A parcel robot drives on two wheels over a steel deck with 1 mm steps at its joints. Wanted is the running surface for these wheels, 5,000 pieces a year.

- The aluminium hub is finished first. Measured from its inner edge, its rim is 68 mm across for 21 mm, with a groove from 7 to 14 mm that goes down to 65 mm. A boss 50 mm across follows, from 21 to 25 mm.
- The wheel's axis lies 40 mm above the deck.
- The body's wheel opening is 88 mm long.
- Each wheel carries up to 175 N, pushes or brakes with 30 N and takes 75 N sideways.
- It turns at up to 750 rpm, in dust and drips, and must grip smooth steel without marking it.

Grip on smooth steel and quiet running over joints call for an elastomer, and thermoplastic polyurethane also stands up to wear. It is injection moulded straight onto the finished hub, so there is no separate ring to stretch on or glue.

The axis height sets the outside at 80 mm, which leaves 6 mm of tread on the rim and 4 mm to each end of the wheel opening. The material fills the hub's groove, 7 mm wide and 1.5 mm deep, and that holds the tyre against the 75 N side load even if the bond weakens. At the outer side it closes over the rim's face as a 4 mm wall, flush with the boss.

The tread is 25 mm wide. Both outer edges are rounded to 3 mm, so 19 mm runs flat on the deck.

The model, in CadQuery:

```python
"""Tyre. z runs outward along the wheel's axis; the hub's inner edge lies at z = 30."""

import cadquery as cq

TYRE_D = 80
TYRE_W = 25
CAP_D = 50
WHEEL_OUT = 55
WHEEL_IN = WHEEL_OUT - TYRE_W
RIM_D = 68
SIDEWALL = 4
RIM_GROOVE = (37, 44, 65)


def turned(*points):
    """A round piece from its half section (diameter, z)."""
    return (
        cq.Workplane("XZ")
        .polyline([(d / 2, z) for d, z in points])
        .close()
        .revolve(360, (0, 0), (0, 1))
    )


def rim_profile():
    low, high, root = RIM_GROOVE
    step = WHEEL_OUT - SIDEWALL
    return [(RIM_D, WHEEL_IN), (RIM_D, low), (root, low), (root, high), (RIM_D, high), (RIM_D, step), (CAP_D, step), (CAP_D, WHEEL_OUT)]


tyre = (
    turned(*rim_profile(), (TYRE_D, WHEEL_OUT), (TYRE_D, WHEEL_IN))
    .edges("%CIRCLE")
    .filter(lambda e: e.radius() > RIM_D / 2 + 1)
    .fillet(3)
)

result = tyre
```
